A vacuum sweeper's inlet needs flaps along its front edge. They should keep the air fast near the floor, yet let crumbs and bits up to 11 mm pass to the brush.

Seven flaps hang in a row at a pitch of 55 mm under a flat steel sole, 13 mm above the floor. Between neighbours an open gate of 13 mm stays free for larger dirt. Under their lower edges, the seven together must leave at least 700 mm² for air. Measured back from the front of the area where a flap is fixed, the brush begins 20 mm behind, at the sole's height.

The robot drives forward at 0.5 m/s over hard floors and mats, and at the flaps the sole may sink 2 mm as the brush wears. Two thousand robots are built a year, which makes 14,000 flaps.

Each flap has the same section all along, so it is cut from an extruded strip. EPDM stays supple and stands the rubbing on the floor.

The pitch less the gate gives a length of 42 mm. A tip 10.5 mm down would leave 2.5 mm: 7 × 42 × 2.5 = 735 mm² for air, but only with a new brush. Once the sole has sunk 2 mm, only 0.5 mm would be left, and 7 × 42 × 0.5 = 147 mm² misses the 700 mm² by far. So the tip hangs 8.5 mm down: that leaves 4.5 mm or 1323 mm² at first, and 2.5 mm or 735 mm² with a worn brush.

A foot 5 mm wide and 1 mm thick is glued to the sole, with no screw heads in the dirt's way. From its front edge a blade about 1 mm thick trails backward at a slant. Driving forward, a bit pushes it up toward the sole instead of buckling it, and only about 2.1 mm are lost from the 13 mm, for the foot and the blade. A hard bit of 11 mm has to squeeze the rubber by the last 0.1 mm. Once the sole has sunk 2 mm, 8.9 mm are left under a flap, and larger bits pass only through the gates, which are then 11 mm high. Folded flat, the blade ends about 18 mm behind the foot's front edge, so it stays out of the brush.

The model, in CadQuery:

```python
"""Front lip. x runs back from the foot's front edge, y up from the sole's underside, so the flap hangs below y = 0, and z along the flap."""

import cadquery as cq

SOLE_FRONT = 13
LIP_FOOT = 5
FRONT_GAP = 4.5  # with a new brush; 2.5 once the sole has sunk
FLAP_L = 42


def lip_section(drop, trail):
    """A foot under the sole, and a thin trailing blade that folds up toward it."""
    return [(0, 0), (0.6, -1), (trail, -drop), (trail + 1.8, -drop), (2.8, -1), (LIP_FOOT, -1), (LIP_FOOT, 0)]


drop, trail, length = SOLE_FRONT - FRONT_GAP, 14, FLAP_L
strip = cq.Workplane("XY").polyline(lip_section(drop, trail)).close().extrude(length / 2, both=True)

result = strip
```
